A surge module plugs into the base with blades 6 x 1.5 mm, and each needs a contact that holds it through pulses of 20 kA, if possible 40 kA (8/20 µs). The contact is welded to a copper strip 7 mm wide; the blade comes down square to the strip and ends 2.5 mm above it. The housing leaves room 8.7 mm wide and 11.3 mm high, and near the top its collar lets the contact spread to 2.95 mm on each side of the blade's middle. Production is 400,000 a year.

What decides here is contact force, because a surge pushes contact points apart. Phosphor bronze 0.7 mm thick, folded to a U with leaning leaves 8.4 mm wide, has a throat of 0.8 mm. The blade spreads each leaf by 0.35 mm and is pressed with about 36 N. At the root that is 36 x 8.2 / (8.4 x 0.7² / 6) = 430 MPa.

A slit 0.8 mm wide divides each leaf into two fingers. At 20 kA each finger takes 5 kA, and a leaf is lifted with 13 to 22 N, half of what an undivided leaf would see. At 40 kA the lift is 52 to 88 N, more than the spring gives; the pull between the two leaves has to make up for it, which an impulse test must decide.

The lips flare by 40° to a mouth of about 3.4 mm that catches the blade. Bend radii are two thicknesses, and the folds run across the grain, so that the spring metal does not crack. Stamping and folding on a multi-slide suit the number; tin follows after welding.

The part in FreeCAD (millimetres):

```python
"""Socket contact."""

import math

import FreeCAD as App
import Part
from FreeCAD import Vector

LEAF_T, LEAF_W, LEAF_R, LEAF_LEAN, LEAF_FLARE = 0.7, 8.4, 1.4, 21, 40
LEAF_BASE, LEAF_L, LIP_L = 7.6, 9.2, 2.3  # throat 0.8: each leaf presses a blade 1.5 thick with 36 N
SLIT_W = 0.8
SLIT_Z = 3.8


def folded(points, thickness, radius, width):
    """A strip folded along the corners of its middle line."""
    r = radius + thickness / 2
    # points of the middle line with its direction there: the ends, and start, middle and end of each bend
    stations = [(points[0], (points[1] - points[0]).normalize())]
    for before, corner, after in zip(points, points[1:], points[2:]):
        u = (corner - before).normalize()
        v = (after - corner).normalize()
        half = u.getAngle(v) / 2
        inward = (v - u).normalize()
        setback = r * math.tan(half)
        stations += [
            (corner - u * setback, u),
            (corner + inward * (r / math.cos(half) - r), (u + v).normalize()),
            (corner + v * setback, v),
        ]
    stations.append((points[-1], (points[-1] - points[-2]).normalize()))

    # up one side of the strip and back down the other
    there = [p - Vector(-t.z, 0, t.x) * (thickness / 2) for p, t in stations]
    back = [p + Vector(-t.z, 0, t.x) * (thickness / 2) for p, t in reversed(stations)]
    edges = []
    for side, other in ((there, back), (back, there)):
        for i in range(0, len(side), 3):
            edges.append(Part.makeLine(side[i], side[i + 1]))
            if i + 3 < len(side):
                edges.append(Part.Arc(side[i + 1], side[i + 2], side[i + 3]).toShape())
        edges.append(Part.makeLine(side[-1], other[0]))

    section = Part.Face(Part.Wire(edges))
    strip = section.extrude(Vector(0, width, 0))
    return strip.translated(Vector(0, -width / 2, 0))


def socket_line():
    lean, flare = math.radians(LEAF_LEAN), math.radians(LEAF_FLARE)
    root = Vector(LEAF_BASE / 2, 0, LEAF_T / 2)
    throat = root + Vector(-math.sin(lean), 0, math.cos(lean)) * LEAF_L
    lip = throat + Vector(math.sin(flare), 0, math.cos(flare)) * LIP_L
    return [Vector(-p.x, 0, p.z) for p in (lip, throat, root)] + [root, throat, lip]


socket = folded(socket_line(), LEAF_T, LEAF_R, LEAF_W)

# two fingers a leaf halve the force with which a surge lifts it
x, y = -LEAF_BASE, SLIT_W / 2
slit_end = Part.Arc(Vector(x, -y, SLIT_Z), Vector(x, 0, SLIT_Z - y), Vector(x, y, SLIT_Z)).toShape()
slit_sides = Part.makePolygon([
    Vector(x, y, SLIT_Z),
    Vector(x, y, SLIT_Z + LEAF_L),
    Vector(x, -y, SLIT_Z + LEAF_L),
    Vector(x, -y, SLIT_Z),
])
slit = Part.Face(Part.Wire([slit_end] + slit_sides.Edges)).extrude(Vector(2 * LEAF_BASE, 0, 0))

result = socket.cut(slit)
Part.show(result)
```
